Design the housing that hangs a ball spline under a column. Datum: column sole's lower face and axis; y aft.

The sole has M8 threads on a 152 mm circle from 45°, and 6.2 mm pin holes on it at 20° and 160°. The spline nut is 64 mm across and 100 long, with a 100 x 14 mm top flange and four M8 screws on an 82 mm circle from 45°. Its 40 mm rod slides ±50 mm. A 40 x 58 mm rubber ring on the rod, its top 172 mm down at mid-stroke, must be stopped after 50 mm of rise.

Also hold: a 13 mm sensor at y = 66; an M8 locking screw from the front, 112 mm down; two M6 drum axles on x, 67 mm down, seated 48 mm out, 55 N each. Peaks: 690 N m tilt, 240 N m torque. Splashes. Two a year.

Nearly everything lies around one axis, so it is turned from 6061 aluminium in one piece, then drilled, and anodised with the bore masked.

Its length is 172 - 50 = 122 mm, so its lower face is the heave stop. A 64 mm bore holds the nut, and a 101 mm recess, 15 mm deep, sinks the nut's flange 1 mm below the sole. At the bottom the bore narrows to 44 mm, which clears the rod by 2 mm and leaves a face for the rubber ring.

The top flange is 176 mm across and 28 mm thick, deep enough to grip the sensor with a set screw from the side. The body is 100 mm across. Around the nut, 690 N m / 81,700 mm³ gives only 8 MPa. The 18 mm wall is there for the M6 axle threads. Spot faces at 48 mm give axles and locking screw a flat seat.

CAD program (OpenSCAD, mm):

```openscad
// Heave guide.

$fn = 96;
eps = 0.01;

// M8
PITCH = 1.25;
TAP_DRILL = 6.8;
CLEAR = 9;

LEAD_IN = 0.5;
DOWEL = 6;
DOWEL_L = 16;
SOLE_D = 176;
GUIDE_D = 100;
GUIDE_L = 122;
GUIDE_FLANGE_T = 28;
GUIDE_PCD = 152;
GUIDE_NECK = 44;
SPOT_R = 48;
SPOT_D = 15;
BALL_BUSH_D = 64;
BALL_BUSH_Z = -1;
BALL_FLANGE_D = 100;
BALL_FLANGE_T = 14;
BALL_FLANGE_PCD = 82;
POT_D = 13;
POT_AT = [0, 66];
LOCK_Z = 10;
DRUM_Z = 55;
GUIDE_PROFILE = [
    [GUIDE_NECK, -GUIDE_L, LEAD_IN],
    [GUIDE_D, -GUIDE_L, 1],
    [GUIDE_D, -GUIDE_FLANGE_T],
    [SOLE_D, -GUIDE_FLANGE_T, 1],
    [SOLE_D, 0, 1],
    [BALL_FLANGE_D + 1, 0, LEAD_IN],
    [BALL_FLANGE_D + 1, BALL_BUSH_Z - BALL_FLANGE_T],
    [BALL_BUSH_D, BALL_BUSH_Z - BALL_FLANGE_T, 1],
    [BALL_BUSH_D, 2 * LOCK_Z - GUIDE_L],
    [GUIDE_NECK, 2 * LOCK_Z - GUIDE_L]
];
BACK = [-90, 0, 0];
FRONT = [90, 0, 0];
SIDES = [-1, 1];

function polar(radius, degrees) = [radius * cos(degrees), radius * sin(degrees)];

function bolt_circle(pcd, count, start = 0) =
    [for (i = [0 : count - 1]) polar(pcd / 2, start + 360 * i / count)];

function toward(from, to, distance) = from + (to - from) / norm(to - from) * distance;

// A turned profile of [diameter, z, chamfer] as points [radius, z].
function chamfered(profile) =
    let (n = len(profile), plain = [for (p = profile) [p[0] / 2, p[1]]])
    [for (k = [0 : n - 1])
        each len(profile[k]) > 2
            ? [for (j = [k + n - 1, k + 1]) toward(plain[k], plain[j % n], profile[k][2])]
            : [plain[k]]];

module drilled(d, depth) {
    translate([0, 0, -depth])
        cylinder(d = d, h = depth + eps);
}

module tapped(d, depth) {
    drilled(d, depth);
    drilled(TAP_DRILL, depth + 3 * PITCH);
}

module dowel_hole(d = DOWEL, length = DOWEL_L) {
    drilled(d, length / 2 + 1);
    drilled(d - 0.2, length / 2 + 3);
}

module spot_face() {
    cylinder(d = SPOT_D, h = GUIDE_D / 2 - SPOT_R + 1);
}

module turned(profile) {
    rotate_extrude($fn = 240)
        polygon(chamfered(profile));
}

GUIDE_SCREWS = bolt_circle(GUIDE_PCD, 4, 45);
GUIDE_DOWELS = [for (a = [20, 160]) polar(GUIDE_PCD / 2, a)];
BALL_FLANGE_SCREWS = bolt_circle(BALL_FLANGE_PCD, 4, 45);

module guide() {
    difference() {
        turned(GUIDE_PROFILE);

        for (p = GUIDE_DOWELS)
            translate(p) dowel_hole();

        for (p = GUIDE_SCREWS)
            translate(p) drilled(CLEAR, GUIDE_FLANGE_T + eps);

        for (p = BALL_FLANGE_SCREWS)
            translate([p[0], p[1], BALL_BUSH_Z - BALL_FLANGE_T])
                tapped(8, 17);

        translate(POT_AT)
            drilled(POT_D, GUIDE_FLANGE_T + eps);

        translate([0, SOLE_D / 2, -GUIDE_FLANGE_T / 2])
            rotate(BACK)
                drilled(6, SOLE_D / 2 - POT_AT[1]);

        translate([0, -SPOT_R, LOCK_Z - GUIDE_L])
            rotate(FRONT) {
                spot_face();
                drilled(8, SPOT_R);
            }

        for (s = SIDES)
            translate([s * SPOT_R, 0, DRUM_Z - GUIDE_L])
                rotate([0, s * 90, 0]) {
                    spot_face();
                    drilled(6, SPOT_R / 2);
                }
    }
}

guide();
```
